- Joins the links at a palletizing robot's elbow and never tilts.
- Datum: elbow axis; x ahead, y left, z up, mm.
- Forearm reducer: face at y = −40 looking left, 250 pilot, twelve M16 on a 176 circle, screwed from the right.
- Motor plate: seat at y = −86 looking right, 210 pilot, four M8 on 238. The motor is 176 square.
- Lower arm's pivot at (0, −120, −260), rear link's at (−470, −50, −15): fork gaps 136 and 144; each has two taper bearings 90 outside × 21.75 and two seals 90 × 10.
- Level rod's pin: 36 across, pressed in at (360, −150, 252), pointing right. A keeper 45 across and 10 thick holds its left end, sunk flush in the lever.
- The forearm's stop, 64 across, circles at radius 214 between y = −20 and 16; its screw's head reaches y = −39. Stop it just past 15° up and 110° down; at level it stands at 61.5° above ahead.
- Cable clamps, on the right: two M6, 56 apart, round (−285, −174, 40) and round (−208, −176, 80), their lines leaning 6° and 66° back from upright.
- User's fittings, on the left: three M8 each at (−205, −31, −56) and (−205, −31, 88).
- Zeroing key: 6 wide, in a groove 3 deep at y = 4, looking left, along 62.5° below ahead.
- Loads: 12,000 N m drive peak, 40 kN at the rear pivot, 4 kN at the rod.
- 500 a year.

Three pivots, a drive and two stops have to hold their places to each other under 40 kN, so I want one stiff piece. Ductile iron takes the stop's knocks, and at 500 a year a sand casting is far cheaper than a weldment with this many bosses.

The middle is a drum with a wall across it. The reducer pilots on the wall's left and the motor plate on its right, and the M16 heads bear on 22 mm of iron between them. The motor's front end sits sunk in the drum's open right end.

A hollow leg reaches down to the lower arm, a tail back to the rear link and a lever up to the rod. Tail and lever are pocketed to save weight. Both pivot ends are 130 mm wide, 3 and 7 mm clear of their forks on each side, and bored from both faces so that the bearings sit far apart.

Two lugs, 40 mm wide, catch the stop. It is cast on its side, then bored from both sides, with a last fine cut in its fits.

The part in FreeCAD (millimetres):

```python
"""Elbow bracket."""

import math
import FreeCAD as App
import Part
from FreeCAD import Vector


class Eye(tuple):
    """A circle (x, y, r) that an outline wraps."""


UP = Vector(0, 0, 1)
DOWN = Vector(0, 0, -1)
LEFT = Vector(0, 1, 0)
RIGHT = Vector(0, -1, 0)
AHEAD = Vector(1, 0, 0)


def facing(at, out, along=AHEAD):
    """The place at a point whose Z looks along out."""
    return App.Placement(Vector(at), App.Rotation(along, out.cross(along), out, "ZXY"))


def polar(radius, angle):
    return radius * math.cos(math.radians(angle)), radius * math.sin(math.radians(angle))


def side_polar(radius, angle, y):
    x, z = polar(radius, angle)
    return Vector(x, y, z)


def spots(at, out, offsets):
    return [facing(at, out).multVec(Vector(x, y, 0)) for x, y in offsets]


def ring(at, out, circle, count, start=0):
    return spots(at, out, [polar(circle / 2, start + 360 * k / count) for k in range(count)])


def mount_screws(turn):
    return [polar(CLAMP_SPAN / 2, turn + way) for way in (-90, 90)]


ELBOW_RISE = 260
LINK_BACK, LINK_RISE = 470, 245  # the rear link's pivots from the lower arm's
TAIL_X, TAIL_Z = -LINK_BACK, LINK_RISE - ELBOW_RISE
LEVER_X, LEVER_Z = 360, 252  # the level rod's pins from the forearm's
ARM_Y, LINK_Y, ROD_Y = -120, -50, -174  # middle planes of the lower arm's fork, the rear link and the level rod
DRAFT = 1.5
STOCK = 4
PAD_STOCK = 3
LEAD_IN = 1
SEAT_GRIP = 0.04
LOFT_SECTIONS, CHEEK_REACH, BLANK_REACH = 12, 340, 230
COARSE = {3: 0.5, 4: 0.7, 5: 0.8, 6: 1, 8: 1.25, 10: 1.5, 12: 1.75, 16: 2, 20: 2.5}
CLEARANCE = {3: 3.4, 4: 4.5, 5: 5.5, 6: 6.6, 8: 9, 10: 11, 12: 13.5, 16: 17.5, 20: 22}
PLATE_D = 260
PLATE_PILOT = 210
PLATE_BOLTS = (238, 4, 0)
REDUCER_CARRIER, REDUCER_HUB_BOLTS, REDUCER_HUB_SCREW = 250, (176, 12, 15), 16
WALL = 22  # between a carrier and its screws' heads
ELBOW_FACE = -40
PLATE_SEAT = 46  # from a carrier's face to its motor plate
PIVOT_CAP, PIVOT_SEAL_T, PIVOT_CORED = 152, 10, 78
PIVOT_OD, PIVOT_WIDTH = 90, 21.75  # bearing 30210
CAP_T = 15
FORK = 110
LUG = 42
LUG_GAP = 3
TONGUE = FORK - LUG - LUG_GAP
ROD_EYE, ROD_LIP, ROD_SEAL, ROD_SEAT, ROD_STAND = 40, 6, 45, 36, 10
KEEPER_T = 10
LEVER_FACE, LEVER_T = ROD_Y + ROD_EYE / 2 - ROD_LIP + ROD_STAND, 38
ELBOW_STOP_R = 214
ELBOW_STOP_LUGS = (92, -62.5)  # their angles round the elbow axis; the lower one stops the forearm before the level rod reaches the bracket's leg
ZERO_KEY = 6
ELBOW_GROOVE = (side_polar(200, ELBOW_STOP_LUGS[1], 4), side_polar(236, ELBOW_STOP_LUGS[1], 4), LEFT)
CLAMP_SPAN = 56
ARCH_MOUNT = ((-208, -176, 80), RIGHT, 66)
TAIL_MOUNT = ((-285, -174, 40), RIGHT, 6)


def tongue_cuts(x, y, z, half):
    """The piece inside a fork: a seat for a seal and a taper roller bearing from each side."""
    bore = (PIVOT_OD - SEAT_GRIP, PIVOT_SEAL_T + 3 + PIVOT_WIDTH)
    return [seat((x, y + way * half, z), out, PIVOT_CAP + 22, [bore], LUG + CAP_T) for way, out in ((1, LEFT), (-1, RIGHT))]


def carrier_cuts(x, y, z):
    """The wall that holds an arm reducer's carrier on the left and the motor plate on the right."""
    plate = (x, y - PLATE_SEAT, z)
    depth = WALL + 6
    clearance = Part.makeCylinder(CLEARANCE[REDUCER_HUB_SCREW] / 2, depth + 1, Vector(0, 0, -depth - 0.5))
    return [seat((x, y + 8, z), LEFT, 364, [(REDUCER_CARRIER, 8)], 40),
            seat(plate, RIGHT, PLATE_D + 6, [(PLATE_PILOT, PLATE_SEAT - WALL)], 14),
            *holes(ring((x, y - WALL, z), RIGHT, *REDUCER_HUB_BOLTS), RIGHT, clearance),
            *tapped(ring(plate, RIGHT, *PLATE_BOLTS), RIGHT, 8, 18)]


def lever_cuts():
    return [seat((LEVER_X, LEVER_FACE, LEVER_Z), RIGHT, 110, [(ROD_SEAT, LEVER_T - 5)]),
            seat((LEVER_X, LEVER_FACE + LEVER_T, LEVER_Z), LEFT, 64, [(ROD_SEAL + 3, KEEPER_T)], 14)]


def pad_cuts(at, out, offsets, screw=6, faced=90):
    return [seat(at, out, faced), *tapped(spots(at, out, offsets), out, screw, 2 * screw + 2)]


def mount_cuts(*mounts):
    return [cut for at, out, turn in mounts for cut in pad_cuts(at, out, mount_screws(turn))]


BRACKET_PARTING, BRACKET_RIGHT, BRACKET_R, BRACKET_WELL = -100, -202, 176, 142
TAIL_SIDE = [Eye((TAIL_X, TAIL_Z, 70)), (-190, -88, 200), (-60, -150, 20), (0, 0, 20), (-50, 160, 20)]
TAIL_ROWS = [(-560, -117, 17), (-370, -117, 17), (-180, -168, -38), (30, -168, -38)]  # x, right, left
LEG_SIDE = [Eye((0, -ELBOW_RISE, 74)), (92, -218, 15), (143, -190, 10), (116, -145, 30), (140, -60, 10), (-130, -40, 10), (-215, -80, 10), (-115, -150, 200)]
LEVER_SIDE = [Eye((LEVER_X, LEVER_Z, 50)), (-75, 150, 20), (0, 0, 20), (165, -40, 20), (215, 160, 260)]
LEVER_ROWS = [(-120, -172, -42), (150, -172, -46), (300, -153, -104), (430, -153, -108)]
LEVER_POCKET = [(72, 172, 14), (172, 72, 14), (310, 205, 30), (285, 254, 26)]
TAIL_POCKET = [(-402, -62, 16), (-165, -66, 16), (-180, 20, 100), (-140, 112, 16), (-402, 50, 16)]
LEG_ROOM_SIDE = [(-182, -62, 10), (-100, -140, 100), (-62, -216, 8), (-28, -198, 30), (28, -198, 30), (66, -216, 8), (112, -186, 8), (92, -140, 20), (110, -62, 10)]
BRACKET_PADS, BRACKET_PAD_HOLES = [(-205, -31, z) for z in (-56, 88)], [(10, -13), (10, 13), (-12, 0)]
BRACKET_BOSS = [Eye((-208, -72, 10)), Eye((-172, -92, 10)), Eye((-183, -52, 10))]  # on the right, behind the drum
BRACKET_GATE = (0, BRACKET_PARTING, -ELBOW_RISE - 75)
GATE_SIZE = (24, 30)


def outline(corners, z=0, inset=0):
    """A wire at a height, drawn anticlockwise through corners (x, y, radius) and round eyes. A radius that has no room is made smaller.
    Only an outline without sharp corners can be inset."""
    runs = []
    for a, b in zip(corners, corners[1:] + corners[:1]):
        ra, rb = (c[2] if isinstance(c, Eye) else 0 for c in (a, b))
        span = Vector(b[0] - a[0], b[1] - a[1], 0)
        lean = math.atan2(span.y, span.x) - math.asin((rb - ra) / span.Length)
        out = Vector(math.sin(lean), -math.cos(lean), 0)
        runs.append((Vector(a[0], a[1], z) + out * ra, Vector(b[0], b[1], z) + out * rb, lean))
    turns = [(run[2] - runs[k - 1][2] + math.pi / 2) % (2 * math.pi) - math.pi / 2 for k, run in enumerate(runs)]
    cuts = [0 if isinstance(c, Eye) or len(c) < 3 else c[2] * math.tan(abs(turn) / 2) for c, turn in zip(corners, turns)]
    room = [((end - start).Length - 0.5) / (p + q + 1e-9) for (start, end, _), p, q in zip(runs, cuts, cuts[1:] + cuts[:1])]
    cuts = [cut * min(1, room[k - 1], room[k]) for k, cut in enumerate(cuts)]
    edges = []
    for k, (corner, turn, cut) in enumerate(zip(corners, turns, cuts)):
        if isinstance(corner, Eye) or cut > 1e-6:
            radius = corner[2] if isinstance(corner, Eye) else cut / math.tan(abs(turn) / 2)
            side = 1 if turn > 0 else -1
            _, end, lean = runs[k - 1]
            way, inward = Vector(math.cos(lean), math.sin(lean), 0), Vector(-math.sin(lean), math.cos(lean), 0)
            circle = Part.Circle(end - way * cut + inward * (side * radius), UP, radius - side * inset)
            first = lean - side * math.pi / 2
            edges.append(Part.ArcOfCircle(circle, min(first, first + turn), max(first, first + turn)).toShape())
        start, end, lean = runs[k]
        way, inward = Vector(math.cos(lean), math.sin(lean), 0), Vector(-math.sin(lean), math.cos(lean), 0)
        onward = cuts[(k + 1) % len(cuts)]
        edges.append(Part.makeLine(start + way * cut + inward * inset, end - way * onward + inward * inset))
    return Part.Wire(edges)


def oblong(x0, y0, x1, y1, r):
    return [(x0, y0, r), (x1, y0, r), (x1, y1, r), (x0, y1, r)]


def plan_boss(corners, root, top, edge=0, draft=DRAFT):
    """A plan raised from z = root to z = top, with draft and a rounded top edge."""
    if draft:
        inset = abs(top - root) * math.tan(math.radians(draft))
        solid = Part.makeLoft([outline(corners, root), outline(corners, top, inset)], True, True)
    else:
        solid = Part.Face(outline(corners, root)).extrude(Vector(0, 0, top - root))
    if edge:
        solid = solid.makeFillet(edge, [e for e in solid.Edges if all(abs(v.Z - top) < 1e-4 for v in e.Vertexes)])
    return solid


def side_boss(corners, root, top, edge=0, draft=DRAFT):
    """A side view raised from y = root to y = top."""
    return plan_boss(corners, -root, -top, edge, draft).rotated(Vector(), AHEAD, 90)


def slab(corners, right, parting, left, edge=0):
    """A side view raised both ways from the parting."""
    return side_boss(corners, parting, right, edge).fuse(side_boss(corners, parting, left, edge))


def cheeks(rows):
    """All between a link's two cheeks, faired along X through rows (station, right y, left y)."""
    stations, *columns = zip(*rows)
    places = [stations[0] + (stations[-1] - stations[0]) * k / (LOFT_SECTIONS - 1) for k in range(LOFT_SECTIONS)]
    sides = [[faired(stations, column, place) for place in places] for column in columns]
    sections = []
    for w in (-CHEEK_REACH, 0, CHEEK_REACH):
        right, left = ([Vector(place, y, w) for place, y in zip(places, side)] for side in sides)
        curves = []
        for points in (right, left):
            curve = Part.BSplineCurve()
            curve.interpolate(Points=points, Parameters=[float(k) for k in range(LOFT_SECTIONS)])
            curves.append(curve.toShape())
        sections.append(Part.Wire([curves[0], Part.makeLine(right[-1], left[-1]), curves[1], Part.makeLine(left[0], right[0])]))
    return Part.makeLoft(sections, True, False, False, 8)


def faired(stations, values, station):
    """The value at a station, on a smooth curve through the given ones that never overshoots them."""
    rates = [(b - a) / (t - s) for a, b, s, t in zip(values, values[1:], stations, stations[1:])]
    slopes = [rates[0], *(2 * p * q / (p + q) if p * q > 0 else 0 for p, q in zip(rates, rates[1:])), rates[-1]]
    k = min(sum(s <= station for s in stations), len(rates)) - 1
    step = stations[k + 1] - stations[k]
    t = (station - stations[k]) / step
    return (1 - t) ** 2 * ((1 + 2 * t) * values[k] + t * step * slopes[k]) + t * t * ((3 - 2 * t) * values[k + 1] + (t - 1) * step * slopes[k + 1])


def side_faces(body):
    """The faces that look right or left, from the rightmost on."""
    found = []
    for face in body.Faces:
        u0, u1, v0, v1 = face.ParameterRange
        if abs(face.normalAt((u0 + u1) / 2, (v0 + v1) / 2).y) > 0.5:
            found.append(face)
    return sorted(found, key=lambda f: f.CenterOfMass.y)


def sculpted(side, rows, parting, edge):
    """A link's body: its side view with draft, between lofted cheeks, with rounded edges."""
    blank = slab(side, parting - BLANK_REACH, parting, parting + BLANK_REACH)
    body = blank.common(cheeks(rows)).Solids[0]
    return body.makeFillet(edge, [e for f in side_faces(body) for e in f.Edges])


def blended(body, other, radius):
    """One body joined to another, with a fillet where they meet."""
    both = body.fuse(other).Solids[0]
    shells = (other.Shells[0], body.Shells[0])
    seams = []
    for e in both.Edges:
        if e.Degenerated:
            continue
        point = Part.Vertex(e.valueAt(e.FirstParameter + 0.4 * (e.LastParameter - e.FirstParameter)))
        if all(shell.distToShape(point)[0] < 1e-3 for shell in shells):
            seams.append(e)
    return both.makeFillet(radius, seams)


def drum(x, z, profile):
    """A solid of revolution about a line along Y, from corners (radius, y[, fillet])."""
    return Part.Face(outline(profile)).revolve(Vector(), LEFT, 360).translated(Vector(x, 0, z))


def turned(profile):
    """A solid of revolution about Z, from corners (radius, z[, fillet])."""
    return drum(0, 0, profile).rotated(Vector(), AHEAD, 90)


def hole_core(x, z, d, right, left):
    """A round core along Y, with a tapered print at each end."""
    r = d / 2
    return drum(x, z, [(0, right - 40), (r - 3, right - 40), (r, right - 1), (r, left + 1), (r - 3, left + 40), (0, left + 40)])


def pad(at, out, offsets, r=13, root=24):
    """A cast pad round some screw holes in a cheek, with its stock."""
    eyes = [Eye((*offset, r)) for offset in sorted(offsets, key=lambda p: math.atan2(p[1], p[0]))]
    return plan_boss(eyes, -root, PAD_STOCK, draft=3).transformed(facing(at, out).toMatrix())


def ingate(at):
    """The ingate, from inside the casting to its dressed face."""
    wide, high = (size / 2 for size in GATE_SIZE)
    narrow = wide - high * math.tan(math.radians(2 * DRAFT))
    form = [(wide, 0), (narrow, high), (-narrow, high), (-wide, 0), (-narrow, -high), (narrow, -high)]
    return plan_boss(form, -8, 0, draft=0).transformed(facing(at, DOWN).toMatrix())


def mount_pad(mount, root):
    at, out, turn = mount
    return pad(at, out, mount_screws(turn), root=root)


def pocket(corners, rows, mouth, beyond):
    """What a pocket takes out of a cheek: its walls lean in from y = mouth, and its floor follows the rows."""
    hollow = side_boss(corners, mouth, beyond, draft=2).common(cheeks(rows)).Solids[0]
    return hollow.makeFillet(5, side_faces(hollow)[0 if mouth > beyond else -1].Edges)


def holes(where, out, form):
    """Like holes in one face."""
    return [form.transformed(facing(spot, out).toMatrix()) for spot in where]


def tapped(where, out, d, depth):
    """Blind threads, and the drilling under them."""
    pitch = COARSE[d]
    r, core = d / 2, (d - pitch) / 2
    bottom = -depth - 3 * pitch
    form = turned([(0, bottom - core * math.tan(math.radians(20))), (core, bottom), (core, -depth), (r, -depth), (r, 0.5), (0, 0.5)])
    return holes(where, out, form)


def seat(at, out, faced, bores=(), clear=8):
    """A face machined `faced` across, and its bores (diameter, depth), each with a lead-in."""
    profile, top = [(0, clear), (faced / 2, clear), (faced / 2, 0)], 0
    for d, depth in bores:
        profile += [(d / 2 + LEAD_IN, -top), (d / 2, -top - LEAD_IN), (d / 2, -depth)]
        top = depth
    return turned([*profile, (0, -top)][::-1]).transformed(facing(at, out).toMatrix())


def zero_groove(start, end, out, depth=3):
    """A zeroing groove, milled into a face from start to end."""
    run = end - start
    form = plan_boss([Eye((x, 0, ZERO_KEY / 2)) for x in (0, run.Length)], -depth, 1, draft=0)
    return form.transformed(facing(start, out, run).toMatrix())


def elbow_bracket_skin():
    left = ELBOW_FACE + 8 + STOCK
    skin = drum(0, 0, [(0, BRACKET_RIGHT), (BRACKET_R - 2, BRACKET_RIGHT, 10), (BRACKET_R + 1, BRACKET_PARTING), (BRACKET_R - 1, left, 3), (0, left)])
    skin = blended(skin, sculpted(LEVER_SIDE, LEVER_ROWS, -135, 9), 10)
    leg = slab(LEG_SIDE, ARM_Y - TONGUE - 2, BRACKET_PARTING, ARM_Y + TONGUE + 2, 6)
    skin = blended(skin, blended(sculpted(TAIL_SIDE, TAIL_ROWS, BRACKET_PARTING, 8), leg, 6), 3)
    r = REDUCER_CARRIER / 2
    groove = drum(0, 0, [(r + 11, left - 24, 6), (r + 38, left - 24, 6), (r + 41, left + 1), (r + 42, left + 40), (r + 7, left + 40), (r + 8, left + 1)])
    pockets = [pocket(LEVER_POCKET, [(x, right - 20, left - 24) for x, right, left in LEVER_ROWS], -185, -40),
               pocket(TAIL_POCKET, [(x, right + 22, left + 20) for x, right, left in TAIL_ROWS], 25, -160)]
    lugs = [side_boss(oblong(160, -20, ELBOW_STOP_R + 18, 20, 10), BRACKET_PARTING, 4, 5).rotated(Vector(), RIGHT, angle) for angle in ELBOW_STOP_LUGS]
    skin = skin.cut(pockets).fuse([*lugs, side_boss(BRACKET_BOSS, -150, -192, 3)]).cut(groove)
    return skin.fuse([mount_pad(TAIL_MOUNT, 42), mount_pad(ARCH_MOUNT, 28), *[pad(at, LEFT, BRACKET_PAD_HOLES, 15, 116) for at in BRACKET_PADS]])


def elbow_bracket_rooms():
    floor = ELBOW_FACE - PLATE_SEAT - STOCK
    well = drum(0, 0, [(0, BRACKET_RIGHT - 50), (BRACKET_WELL - 2, BRACKET_RIGHT - 50), (BRACKET_WELL + 3, BRACKET_RIGHT - 1), (BRACKET_WELL - 1, floor, 6),
                       (PLATE_PILOT / 2 - 5, floor), (PLATE_PILOT / 2 - 6, floor + 24, 4), (0, floor + 24)])
    gallery = slab(LEG_ROOM_SIDE, ARM_Y - TONGUE + 22, ARM_Y, ARM_Y + TONGUE - 22, 6)
    gallery = gallery.cut(Part.makeCylinder(BRACKET_WELL + 4, 8 - floor, Vector(0, floor - 8, 0), LEFT))
    return [well.fuse([gallery, hole_core(0, 0, 70, ELBOW_FACE - WALL - STOCK, ELBOW_FACE + 8 + STOCK)]),
            hole_core(0, -ELBOW_RISE, PIVOT_CORED, ARM_Y - TONGUE - 2, ARM_Y + TONGUE + 2),
            hole_core(TAIL_X, TAIL_Z, PIVOT_CORED, LINK_Y - TONGUE - 2, LINK_Y + TONGUE + 2)]


bracket_cuts = [
    *carrier_cuts(0, ELBOW_FACE, 0), *tongue_cuts(0, ARM_Y, -ELBOW_RISE, TONGUE), *tongue_cuts(TAIL_X, LINK_Y, TAIL_Z, TONGUE), *lever_cuts(),
    *mount_cuts(TAIL_MOUNT, ARCH_MOUNT), *[cut for at in BRACKET_PADS for cut in pad_cuts(at, LEFT, BRACKET_PAD_HOLES, 8, 60)], zero_groove(*ELBOW_GROOVE)]

bracket = elbow_bracket_skin().fuse(ingate(BRACKET_GATE))
bracket = bracket.cut(elbow_bracket_rooms())
bracket = bracket.cut(bracket_cuts)

result = bracket.removeSplitter()
Part.show(result)
```
